A CNC router pulls itself along a fixed toothed belt. This part anchors the belt's rear end to a wooden strip 16 mm thick, and is also the end stop for the machine's left side.

Datum: a point on the strip under the belt, 10 mm from the table's end; y runs toward the table's middle, x outward.

- The belt pulls along y, 22 mm above the strip, with up to 100 N.
- It ends in a block 23 wide, 18 high and 49 long, centred on the belt. An M5 x 30 screw draws the block away from the table's middle; its near end stands at about y = 13, and it must not turn.
- A moving nose must stop at y = 19, pushed by 49 N. Its flat spans x = -41 to -80, 7 to 15 above the strip. A wheel at x = -61 to -69 must not be struck.
- The strip's edge is at x = 16.
- Indoors, dusty. 1,000 a year.

The part has two jobs, so it is a tray with a post for the belt and an arm at its side for the stop. I print it in PLA on its foot, where it needs no support.

The post is 8 thick, 27 wide and 34 high, with a 5.5 hole at belt height. At the tray's floor, 13 up, the belt bends it by 100 x 9 = 900 N mm; over 27 x 8² / 6 = 288 mm³ that is 3.1 MPa across the layers. The tray's channel is 23.6 wide, so its low walls keep the block from turning while it slides.

Two countersunk wood screws at y = 20 and 42 hold the tray, their heads sunk below the block. The belt's tipping moment, 100 x 22 N mm, pulls the first with at most 55 N.

The stop arm is 19 deep and 19 high, and meets the outer 18 of the nose's flat over its full height. It ends at x = -59, 2 short of the wheel, and has its own screw.

The model, in build123d:

```python
"""Rear base left."""

from build123d import *

RIGHT = Vector(1, 0, 0)
BACK, FRONT = Vector(0, 1, 0), Vector(0, -1, 0)
UP = Vector(0, 0, 1)
ADD, CUT = Mode.ADD, Mode.SUBTRACT
BOTH = (1, -1)
M5_HOLE = 5.5
WOOD_HOLE = 4.5
WOOD_HEAD = 8
MOTOR_PLATE = 6
BELT_OVER_MOTOR = 13.6
JAW_GAP = 2 * (BELT_OVER_MOTOR - MOTOR_PLATE)
SWITCH_T = 6.4
FOOT = 8
RAIL_LENGTH = 2874
RAIL_BLOCK_W = 16
RAIL_END_WALL = 3
RAIL_END_PLAY = 1
RAIL_END_Y = (RAIL_LENGTH - RAIL_BLOCK_W) / 2 + RAIL_END_PLAY + RAIL_END_WALL
BASE_W = 27
POST = 8
BELT_RISE = 22  # of each Y belt over what its holders stand on: the table on the right, the wheel strip on the left
FRONT_BASE_L = 75
REAR_BASE_Y = 1440
REAR_BASE_L = 60
NOSE_T, HOME_SCREW_X, HOME_SCREW_OUT = 10, 6, 2.6
BASE_SCREWS = (20, 42)
BUFFER_REACH, BUFFER_H, BUFFER_SCREW = 59, 19, (-42, 8)  # on the left rear base
BLOCK_W = 23
BLOCK_H = 18
GANTRY_Y = -23
PLATE_FRONT = -198
PLATE_REAR = 62
ROLLER_TOE = -243
WHEEL_NOSE = -239


def seat(at, out=UP, across=None):
    """A frame on a face: z points out of the work, x along a nut's corners."""
    return Plane(origin=at, x_dir=across, z_dir=out)


def block(x, y, z, mode=ADD, on=Plane.XY):
    with Locations(on.location * Pos(min(x), min(y), min(z))):
        Box(max(x) - min(x), max(y) - min(y), max(z) - min(z), align=Align.MIN, mode=mode)


def rods(frames, d, z, mode=ADD):
    with Locations(*[f.offset(sum(z) / 2) for f in frames]):
        Cylinder(d / 2, max(z) - min(z), mode=mode)


def holes(frames, d, z):
    rods(frames, d, z, CUT)


def upright(points, z=0):
    return [seat((x, y, z), UP, RIGHT) for x, y in points]


def prism(on, points, span, mode=ADD, radius=0):
    with BuildSketch(on.offset(min(span))) as outline:
        Polygon(*points, align=None)
        if radius:
            fillet(outline.vertices(), radius)
    extrude(outline.sketch, max(span) - min(span), dir=on.z_dir, mode=mode)


def countersunk(frames, head=WOOD_HEAD, shank=WOOD_HOLE, depth=20, bore=0, above=30):
    """Clearance holes with 90 degree seats; bore opens the way to a seat that lies deep."""
    holes(frames, shank, (0, -depth))
    cone = (head - shank) / 2
    with Locations(*[f.offset(-cone / 2) for f in frames]):
        Cone(shank / 2, head / 2, cone, mode=CUT)
    if bore:
        holes(frames, bore, (0, above))


MIDDLE_Y = (PLATE_FRONT + PLATE_REAR) / 2
Y_STOP = RAIL_END_Y - RAIL_BLOCK_W / 2 - (GANTRY_Y + 2 * MIDDLE_Y - ROLLER_TOE)  # the machine's travel to the rear, until a roller on its right side meets the end of its rail
Y_SWITCH_DROP = (JAW_GAP - SWITCH_T) / 2  # below the belt's middle


def home_screw(hand):
    """For a screw in the base at the belt's front end; not used here, where hand is 0."""
    return seat((-hand * HOME_SCREW_X, FRONT_BASE_L + HOME_SCREW_OUT, BELT_RISE - Y_SWITCH_DROP), BACK)


length = REAR_BASE_L
hand = 0
buffer = REAR_BASE_Y - (GANTRY_Y + Y_STOP + 2 * MIDDLE_Y - WHEEL_NOSE)

half, floor, top = BASE_W / 2, BELT_RISE - BLOCK_H / 2, BELT_RISE + 12
with BuildPart() as base:
    prism(Plane.YZ, [(0, 0), (length, 0), (length, floor + 3), (POST, floor + 3), (POST, top), (3, top), (0, top - 3)], (-half, half))
    for s in BOTH:
        prism(Plane.XZ, [(s * half, top - 7), (s * half, top), (s * (half - 7), top)], (0, -POST), CUT)
    if buffer:
        block((-half, -BUFFER_REACH), (0, buffer), (0, BUFFER_H))
        countersunk(upright([BUFFER_SCREW], FOOT), bore=WOOD_HEAD + 0.6)
    block((-BLOCK_W / 2 - 0.3, BLOCK_W / 2 + 0.3), (POST, length), (floor, BELT_RISE), CUT)
    if hand:
        prism(Plane.XZ, [(-half, 0), (half, 0), (half, BELT_RISE - 3), (half - 3, BELT_RISE), (3 - half, BELT_RISE), (-half, BELT_RISE - 3)], (NOSE_T - length, -length))
        block((-1.6, 1.6), (length - NOSE_T, length), (floor + 2, BELT_RISE), CUT)
        holes([home_screw(hand)], 2.3, (0, -HOME_SCREW_OUT - NOSE_T))
    holes([seat((0, 0, BELT_RISE), FRONT)], M5_HOLE, (0, -POST))
    countersunk(upright([(0, y) for y in BASE_SCREWS], FOOT), bore=WOOD_HEAD + 0.6)

result = base.part
```
